- Front half of a small camera housing that tilts by hand from level to 90° down in a drone's nose. Datum: tilt axis x, with z out through the lens and y up.
- The back half, a half drum, joins at z = 0. Its two keys, 3 mm wide with outer faces at x = ±9.05, reach 1.2 mm into this half and locate it sideways.
- Bearings: 4.2 mm round seats in two cheeks, from x = ±11 to ±12.3. An O-ring, 4 mm bore and 1 mm cord, lies inside each cheek and must be squeezed to 0.8 mm for friction.
- Nose opening: 21.2 mm wide, up to y = 6.6.
- Lens bezel: 7 mm spigot, 8.2 mm flange, at (−3.8, 0.2), with an 8.5 mm square camera module behind it.
- Flash window: 3.4 mm spigot, 4.8 mm flange, at (5.3, 0.2). Its light must spread.
- Both spigots are put in from inside. The window's is 1.1 mm long and must end flush with the face.
- Indoor and dry outdoor use; 50,000 a year.

The O-rings fix the width: 0.8 mm inside each cheek puts the sides at x = ±10.2, which leaves 0.4 mm to the opening. The height is 12.5 mm, so the top stays 0.35 mm under the opening's edge.

The piece is an ABS cup, 6.15 mm deep with 1.1 mm walls, parted on the tilt axis. Each trunnion is split there too: this half carries a half round of 2 mm radius out to x = ±12.3, and the back half completes it. So neither mould needs a slide, and the housing can be closed round the module.

Bezel and window drop in from behind until their flanges meet the front wall. Their holes are 0.1 mm larger than the spigots, with a small lead-in on the inside. Outside, the flash hole opens from 3.5 to 4.4 mm over the last 0.45 mm, so that its edge shades less of the light.

The model, in CadQuery:

```python
"""Camera front."""

import cadquery as cq

DRAFT = 0.6
CAMERA_W = 20.4
CAMERA_H = 12.5
CAMERA_FACE = 6.15
CAMERA_WALL = 1.1
LENS_X = -3.8
FLASH_X = 5.3
LENS_Z = 0.2
BEZEL_D = 7
FLASH_D = 3.4
FLASH_SINK = 0.45
TRUNNION_D = 4
TILT_RING_ROOM = 0.8
CHEEK_T = 1.3
CHEEK_X = CAMERA_W / 2 + TILT_RING_ROOM


def oblong(width, height, radius):
    return cq.Sketch().rect(width, height).vertices().fillet(radius)


def half_trunnions():
    r = TRUNNION_D / 2
    return (
        cq.Workplane("YZ")
        .moveTo(-r, 0)
        .threePointArc((0, r), (r, 0))
        .close()
        .extrude(CHEEK_X + CHEEK_T, both=True)
    )


ceiling = CAMERA_FACE - CAMERA_WALL
cavity = (
    cq.Workplane("XY")
    .placeSketch(oblong(CAMERA_W - 2 * CAMERA_WALL, CAMERA_H - 2 * CAMERA_WALL, 0.3))
    .extrude(ceiling, taper=DRAFT)
)

shell = (
    cq.Workplane("XY")
    .placeSketch(oblong(CAMERA_W, CAMERA_H, 0.5))
    .extrude(CAMERA_FACE, taper=DRAFT)
    .faces(">Z")
    .edges()
    .fillet(0.3)
    .union(half_trunnions())
    .cut(cavity)
)

for x, d in ((LENS_X, BEZEL_D), (FLASH_X, FLASH_D)):
    window = (
        cq.Workplane("XY", origin=(x, LENS_Z, ceiling - 0.5))
        .circle((d + 0.1) / 2)
        .extrude(CAMERA_WALL + 1)
    )
    shell = shell.cut(window)

# lead-in chamfers inside, and the flash's sink outside
shell = (
    shell.edges(
        cq.selectors.BoxSelector(
            (LENS_X - 1, LENS_Z - 1, ceiling - 0.1),
            (FLASH_X + 1, LENS_Z + 1, ceiling + 0.1),
        )
    )
    .chamfer(0.2)
    .edges(cq.selectors.NearestToPointSelector((FLASH_X, LENS_Z, CAMERA_FACE)))
    .chamfer(FLASH_SINK)
)

result = shell
```
